Between the front wheels of a toy rover sits a flexible yoke. A strip from the nose clicks on its middle. Its ends hang down on both sides of a spacer 48 mm long, and pass the wheels' load to it.

Measured from the middle connector's centre at mid-sheet, X across the rover and Z up, leaning about 35° forward:

- Middle connector: facing Z, key +X.
- End connectors: (±25.5, 0, −17.7) mm, facing along X, keys to −Z.
- Holes: hexagons 10 mm across flats, R2 corners, one corner on the key.
- Connectors: 3.0 mm thick, with flanges 17 mm across flats that grip in a 0.45 mm gap.

Each wheel brings up to 2.2 N, 12 mm outside the end's mid-sheet. A pull of 90 N must leave every connector in place. The yoke is sent flat, no longer than 170 mm, and bent by a child. Make 50,000 a year.

The three connectors lie in one plane across the rover, so the blank can be straight: three 30 mm lobes in a row at 40 mm pitch, 110 mm long overall. It is die-cut from 0.5 mm PP synthetic paper, which the 0.45 mm grip pinches.

Each end turns down by 90° at a radius of 7.5 mm. The bend starts 18 mm from the middle, so the end's mid-sheet stands at 18 + 7.5 = 25.5 mm. With connectors 3 mm thick, that leaves the 48 mm for the spacer. The curve uses 11.8 mm of sheet and ends at 29.8 mm, 1.7 mm short of the end flange, so no connector has to grip a curved sheet.

Necks 14 mm wide make the bends easy to start by hand, and still hold the pull at 90/(14 × 0.5) = 12.9 MPa. The skin strains by 0.25/7.5 = 3.3 %.

The part in FreeCAD (millimetres):

```python
"""Front yoke."""

import math

import FreeCAD as App
import Part
from FreeCAD import Vector

SHEET = 0.5
KEY = 10.0
KEY_CORNER = 2.0
LOBE, WAIST = 15.0, 14.0
YOKE_PITCH = 40.0
FRONT_YOKE_BEND = (0, 18, -90, 7.5)

start, angle, radius = FRONT_YOKE_BEND[1:]
bend_width = math.radians(abs(angle)) * radius
end = start + bend_width

# The hollow beside each waist, and where it touches the middle lobe
hollow = ((YOKE_PITCH / 2) ** 2 + (WAIST / 2) ** 2 - LOBE**2) / (2 * LOBE - WAIST)
touch = YOKE_PITCH / 2 * LOBE / (LOBE + hollow)


def hexagon(across, x=0):
    corner = across / 2 / math.cos(math.radians(30))
    points = [Vector(x + corner * math.cos(math.radians(60 * k)), corner * math.sin(math.radians(60 * k)), -SHEET / 2) for k in range(6)]
    key = Part.Face(Part.makePolygon(points + points[:1])).extrude(Vector(0, 0, SHEET))
    return key.makeFillet(KEY_CORNER, [e for e in key.Edges if e.BoundBox.ZLength > SHEET / 2])


def half_width(x):
    """Half the width of the flat blank at a distance from its middle."""
    x = abs(x)
    if x < touch:
        return math.sqrt(LOBE**2 - x**2)
    if x <= YOKE_PITCH - touch:
        return WAIST / 2 + hollow - math.sqrt(hollow**2 - (x - YOKE_PITCH / 2) ** 2)
    return math.sqrt(LOBE**2 - (x - YOKE_PITCH) ** 2)


def outline_arc(x0, x1, side):
    return Part.Arc(*[Vector(x, side * half_width(x), -SHEET / 2) for x in (x0, (x0 + x1) / 2, x1)]).toShape()


def lay(x, r):
    """A point of the blank's edge, laid round the bend at radius r."""
    turn = math.radians(-angle) * (x - start) / bend_width
    return Vector(start + r * math.sin(turn), half_width(x), -radius + r * math.cos(turn))


def waste(x0, x1, steps):
    """What lies outside the blank's edge in the bend."""
    edges = []
    for r in (radius - SHEET, radius + SHEET):
        curve = Part.BSplineCurve()
        curve.interpolate([lay(x0 + (x1 - x0) * k / steps, r) for k in range(steps + 1)])
        edges.append(curve.toShape())
    return Part.makeRuledSurface(edges[0], edges[1]).extrude(Vector(0, LOBE, 0))


# Middle, which stays flat
side = half_width(start)
outline = Part.Wire([
    outline_arc(-start, -touch, -1),
    outline_arc(-touch, touch, -1),
    outline_arc(touch, start, -1),
    Part.makeLine(Vector(start, -side, -SHEET / 2), Vector(start, side, -SHEET / 2)),
    outline_arc(start, touch, 1),
    outline_arc(touch, -touch, 1),
    outline_arc(-touch, -start, 1),
    Part.makeLine(Vector(-start, side, -SHEET / 2), Vector(-start, -side, -SHEET / 2)),
])
middle = Part.Face(outline).extrude(Vector(0, 0, SHEET))
middle = middle.cut(hexagon(KEY))

# Bend
section = Part.Face(Part.makePolygon([
    Vector(start, -LOBE, -SHEET / 2),
    Vector(start, LOBE, -SHEET / 2),
    Vector(start, LOBE, SHEET / 2),
    Vector(start, -LOBE, SHEET / 2),
    Vector(start, -LOBE, -SHEET / 2),
]))
bend = section.revolve(Vector(start, 0, -radius), Vector(0, 1, 0), -angle)
wastes = [waste(start, YOKE_PITCH - touch, 32), waste(YOKE_PITCH - touch, end, 8)]
wastes += [w.mirror(Vector(0, 0, 0), Vector(0, 1, 0)) for w in wastes]
bend = bend.cut(wastes)

# End lobe, drawn flat and carried round the bend
low = Vector(end, -half_width(end), -SHEET / 2)
high = Vector(end, half_width(end), -SHEET / 2)
tip = Part.Arc(low, Vector(YOKE_PITCH + LOBE, 0, -SHEET / 2), high).toShape()
lobe = Part.Face(Part.Wire([tip, Part.makeLine(high, low)])).extrude(Vector(0, 0, SHEET))
lobe = lobe.cut(hexagon(KEY, YOKE_PITCH))
lobe.translate(Vector(-bend_width, 0, 0))
lobe.rotate(Vector(start, 0, -radius), Vector(0, 1, 0), -angle)

arm = [bend, lobe]
other_arm = [s.rotated(Vector(0, 0, 0), Vector(0, 0, 1), 180) for s in arm]

result = middle.multiFuse(arm + other_arm).removeSplitter()
Part.show(result)
```
